Design the cap that clamps the worm's thrust bearings in a rotary table and closes that end against oil. The bearings sit in a flanged sleeve; distances are from the sleeve's outer face, plus inwards.

- **Sleeve:** 47 mm bore; flange 86 mm across and 8 mm thick, on a shim against the housing. Whatever holds the cap must hold sleeve and shim to the housing too.
- **Bearings:** a matched pair, 47 mm outside, outer end at 31.8 mm. The pair may be 0.5 mm short. Press on the outer rings only.
- **Turning parts:** a locknut 32 mm across and the worm's end stand out up to 7 mm from the bearings.
- **Side cover:** its 90 mm recess ends at -16.2 mm.
- **Thrust:** 3.3 kN outwards.
- **Number:** 300 a year.

The cap must press on the bearings and never bottom on the sleeve. Its spigot is therefore 32.8 mm long for a depth of 31.8, which leaves 1 mm under the flange. With a pair 0.5 mm short, half of that gap is still there.

- **Spigot:** 46.94 mm across, to centre in the 47 mm bore. Its end is hollowed 39 mm wide and 10 mm deep, so only a rim touches the outer rings. The locknut has 3.5 mm around it, and the worm's end 3 mm ahead of it.
- **Flange:** 86 mm across and 8 mm thick. Four M6 screws on a 73 mm circle go through it, the sleeve's flange and the shim into the housing, so one set holds all three. Thrust adds 3,300 / 4 = 830 N to each. Their heads end 15 mm out, 1.2 mm short of the cover.
- **Seal:** a 2 mm O-ring round the spigot keeps the oil in.

It is turned from C45 bar and blackened.

The part in build123d (millimetres):

```python
"""Worm cap. z runs inwards along the worm from its middle; the sleeve's outer face, the brief's zero, is at z = -135.8."""

from math import hypot
from build123d import *

WIDTH = 244
DEPTH = 205
SIDE = WIDTH / 2
CLEAR = {4: 4.5, 5: 5.5, 6: 6.6, 8: 9, 12: 13.5}
FIT = 0.03
CAP_GAP = 1
CORD = {2: (1.55, 2.8), 3: (2.4, 4)}
SEAT_R = 23.5
SEAT_W = 14
THRUST_Y = -76
NUT_Y = THRUST_Y - 2 * SEAT_W
CAP_R = 43
CAP_T = 8
SHIM_T = 5.8
CAP_BOLTS = (36.5, 4, 45)
SLEEVE_Y = -SIDE - SHIM_T - CAP_T
CAP_Y = SLEEVE_Y - CAP_GAP - CAP_T


def seal_groove(radius, middle, cord, way=-1, deeper=0):
    depth, width = CORD[cord]
    return radius + way * (depth + deeper), radius - way, middle - width / 2, middle + width / 2


def plain(radius, start, end, chamfer=0.5):
    return [(radius, start, chamfer), (radius, end, chamfer)]


CAP = [(CAP_R, CAP_Y, 0.5), (CAP_R, CAP_Y + CAP_T, 0.5), (SEAT_R - FIT, CAP_Y + CAP_T), (SEAT_R - FIT, NUT_Y, 0.5)], [(0, CAP_Y), (0, NUT_Y - 10), (19.5, NUT_Y - 10), (19.5, NUT_Y, 0.5)]
CAP_GROOVE = seal_groove(SEAT_R, SLEEVE_Y + 6, 2)


def chamfered(outline):
    """The corners of a turned outline, with each chamfer as two of them."""
    points = []
    for k, (r, z, *size) in enumerate(outline):
        if not any(size):
            points.append((r, z))
            continue
        for near_r, near_z, *_ in (outline[k - 1] if k else outline[-1], outline[(k + 1) % len(outline)]):
            step = size[0] / hypot(near_r - r, near_z - z)
            points.append((r + (near_r - r) * step, z + (near_z - z) * step))
    return points


def section(outside, bore=None):
    bore = bore or [(0, outside[0][1]), (0, outside[-1][1])]
    return Face(Wire.make_polygon([(r, 0, z) for r, z in chamfered(outside + bore[::-1])]))


def band(r0, r1, z0, z1):
    return section(plain(r1, z0, z1, 0), plain(r0, z0, z1, 0))


outline = CAP
groove = CAP_GROOVE
bolts = CAP_BOLTS

with BuildPart() as piece:
    revolve(section(*outline), Axis.Z)
    revolve(band(*groove), Axis.Z, mode=Mode.SUBTRACT)
    with PolarLocations(*bolts):
        Hole(CLEAR[6] / 2, DEPTH + 20)

result = piece.part
```
